- Keeps the inner rings of two ball bearings apart on the upright shaft of a camera head.
- Shaft: 35.01 mm.
- Bearings: 6007-2RS, inner rings 44 mm outside; their facing sides are 36 mm apart.
- The outer rings are held apart by a sleeve of the same length, with a 55 mm bore.
- A shaft nut clamps the whole stack of inner rings. I allow for 10 kN.
- It turns with the shaft at up to 7.5 rpm, in a greased, sealed housing.
- It must not touch the bearings' seals, which begin just outside the inner rings.
- 10 a year.

Without this ring, the nut would press the inner rings toward each other through the balls. It must therefore carry the clamp force from face to face, and be as long as the sleeve between the outer rings: 36 mm.

A plain turned ring does it. The bore is 35.2 mm, so it slides on to the 35.01 mm shaft with about 0.1 mm a side and needs no fit. The outside is 43 mm, which bears on nearly the full face of each inner ring but stays 0.5 mm inside its edge, clear of the seals.

The ring's area is 479 mm², so 10 kN gives 21 MPa. 6061 aluminium carries that easily and is quick to turn from tube. Both faces are turned in one clamping where possible, since a wedge here would tilt the bearings.

The part in CadQuery (millimetres):

```python
"""Bearing spacer. Between the inner rings: the lock nut's force passes through it, and not through the balls."""

import cadquery as cq

PAN_BEARING_ZS = (34, 84)

bore = 35.2
outside = 43
z0 = PAN_BEARING_ZS[0] + 14
z1 = PAN_BEARING_ZS[1]

result = (
    cq.Workplane("XY", origin=(0, 0, z0))
    .circle(outside / 2)
    .circle(bore / 2)
    .extrude(z1 - z0)
)
```
